When a circuit breaker trips, a paddle on its trip shaft swings backward. A small bracket on the partition beside it carries the stop that ends the swing. Positions are from the shaft's axis, and sideways from the partition's face.

- The paddle is 16 mm wide, centred 18.5 mm from the partition. After 19 degrees its top edge is 5.4 mm behind the axis and 30.9 mm above it; there it must stop.
- The stopping point must be adjustable and then stay set.
- The partition is 4 mm steel with two M4 threads, 2 mm in front of the axis, 18 and 30 mm above it.
- A return spring hangs behind; stay less than 14 mm behind the axis at the partition.
- Load: three plungers of 30 N, each at 36 mm, may strike together. At 31 mm that makes about 105 N, backward.
- 10,000 operations, indoors; 1,500 brackets a year.

An angle of 2.5 mm sheet does this job: one leg lies on the partition, the other stands across behind the paddle. It is laser cut and bent once, which needs no special tool for 1,500 a year.

The cross leg has an M4 thread exactly behind the paddle's top edge. A screw in it forms the stop and a nut locks it. The leg's front face is 7.5 mm behind the axis, so the screw's tip stands out 2.1 mm when set and can be turned either way. The leg's back, at 10 mm, clears the return spring.

The blow acts 16 mm from the wall leg. On a section 27 mm high and 2.5 mm thick that is 105 x 16 / 28 = 60 MPa, which soft DC01 takes.

Two 4.5 mm holes, 12 mm apart, fix the wall leg and keep it from turning. An M4 screw's 4 mm head there still passes the paddle by 4 mm. The bracket is zinc plated.

The part in FreeCAD (millimetres):

```python
"""Stop bracket, placed as in the breaker: x to the right, y backward, z up.

The trip shaft's axis lies at y = 62, z = 258, and the partition's face at x = -49.
"""

import math
import FreeCAD as App
import Part
from FreeCAD import Vector

CLEAR = {3: 3.4, 4: 4.5, 5: 5.5, 6: 6.6, 8: 9, 10: 11, 12: 13, 16: 17}  # clearance holes
FRAME_T = 4
WALL_B = (-49, -49 + FRAME_T)  # both faces of the upright plate
HALF_SHAFT, HALF_SHAFT_D, RELEASE, SHAFT_FLAT, PADDLE_T = Vector(62, 258, 0), 12, 19, 1, 2.5
PADDLE_Y = HALF_SHAFT.x - HALF_SHAFT_D / 2 + SHAFT_FLAT - PADDLE_T
PADDLE_W = (16, 22)
PADDLE_TOP = 31
TRIP_STOP = HALF_SHAFT + App.Rotation(Vector(0, 0, 1), -RELEASE).multVec(
    Vector(PADDLE_Y + PADDLE_T - HALF_SHAFT.x, PADDLE_TOP, 0))
STOP_BRACKET_T, STOP_BRACKET_Y, STOP_BRACKET_Z, STOP_FIXINGS = 2.5, (55, 72), (269, 296), [(60, 276), (60, 288)]
MAGNET_W = 37

X = Vector(1, 0, 0)
Y = Vector(0, 1, 0)

t, (front, rear), (bottom, top) = STOP_BRACKET_T, STOP_BRACKET_Y, STOP_BRACKET_Z
x = WALL_B[0] - MAGNET_W / 2  # trip
left, right = x - PADDLE_W[0] / 2, WALL_B[0]

# The section of the bent sheet; the inside radius is one thickness
bend = Vector(right - 2 * t, rear - 2 * t, bottom)
diagonal = Vector(math.sqrt(0.5), math.sqrt(0.5), 0)
outer = [bend + Y * (2 * t), bend + diagonal * (2 * t), bend + X * (2 * t)]
inner = [bend + X * t, bend + diagonal * t, bend + Y * t]
section = Part.Wire([
    Part.makeLine(Vector(left, rear, bottom), outer[0]),
    Part.Arc(*outer).toShape(),
    Part.makeLine(outer[2], Vector(right, front, bottom)),
    Part.makeLine(Vector(right, front, bottom), Vector(right - t, front, bottom)),
    Part.makeLine(Vector(right - t, front, bottom), inner[0]),
    Part.Arc(*inner).toShape(),
    Part.makeLine(inner[2], Vector(left, rear - t, bottom)),
    Part.makeLine(Vector(left, rear - t, bottom), Vector(left, rear, bottom)),
])
bracket = Part.Face(section).extrude(Vector(0, 0, top - bottom))

holes = [Part.makeCylinder(4 / 2, rear - front, Vector(x, front, TRIP_STOP.y), Y)]
for y, z in STOP_FIXINGS:
    holes.append(Part.makeCylinder(CLEAR[4] / 2, right - x, Vector(x, y, z), X))

result = bracket.cut(holes)
Part.show(result)
```
